Five of these hold a toilet's deck above the base plate of a mobile cart; a drain valve needs the space between. 100 a year.

Requirements:
- The gap between the plates is 54 mm.
- Below: a 10 mm plate with a 9 mm hole. Above: an 8 mm plate with a 9 mm hole, countersunk, whose top must stay flush.
- Each plate can be reached only from its far side.
- Worst load, when a 150 kg user drops onto the front of the seat: about 2.4 kN of compression and an estimated 85 N m of bending at the top of the front post. The rearmost two posts together see about 0.9 kN of pull.
- Fitters must not be able to mount one upside down.
- Urine and cleaning fluid may run down it.

Because the rear posts are pulled as well as pressed, each post needs a screw at both ends. It is a length of 25 mm aluminium bar, faced to 54 mm and tapped M8 from each end. Both ends are alike, so it can't be mounted the wrong way up. The 6061-T6 alloy doesn't rust under a leak, but left bare it pits in urine, most of all beside stainless screws, and strong acid or alkaline cleaners eat it. So its side and chamfers must be painted before it is fitted, with the end faces and threads masked, and the screws go in with threadlocker, which also keeps fluid out of the threads.

The diameter serves the screw more than the post. Bending puts only 85,000 / 1,534 = 55 MPa into the bar, but the joint pivots towards the bar's rim, and the screw has to hold it down. With an estimated lever of 8.2 mm that is about 10.4 kN. A stainless M8 countersunk screw takes 13.2 kN; an M6 would take 7.2 kN. A thinner bar would shorten the lever and raise the pull.

The threads are 18 mm deep. Screws of 20 mm above and 25 mm below reach 12 and 15 mm in, so neither bottoms.

The model, in CadQuery:

```python
"""Deck post."""

import cadquery as cq

PITCH = {3: 0.5, 4: 0.7, 5: 0.8, 6: 1, 8: 1.25}
PLATE_T = 10
GROUND = 45
TOP = GROUND + PLATE_T
FLOOR_Z = 117
DECK_T = 8
DECK_POST_D = 25
DECK_POST_L, DECK_POST_THREAD, DECK_POST_TAP = FLOOR_Z - DECK_T - TOP, 8, 18  # alike at both ends


def tapped(body, d, face, depth):
    """A blind thread from that face, drilled two pitches further."""
    body = body.faces(face).workplane().hole(d, depth)
    return body.faces(face).workplane().hole(round(d - PITCH[d] + 0.01, 1), depth + 2 * PITCH[d])


post = cq.Workplane("XY").circle(DECK_POST_D / 2).extrude(DECK_POST_L).edges("%CIRCLE").chamfer(0.5)
post = tapped(post, DECK_POST_THREAD, "<Z", DECK_POST_TAP)
post = tapped(post, DECK_POST_THREAD, ">Z", DECK_POST_TAP)

result = post
```
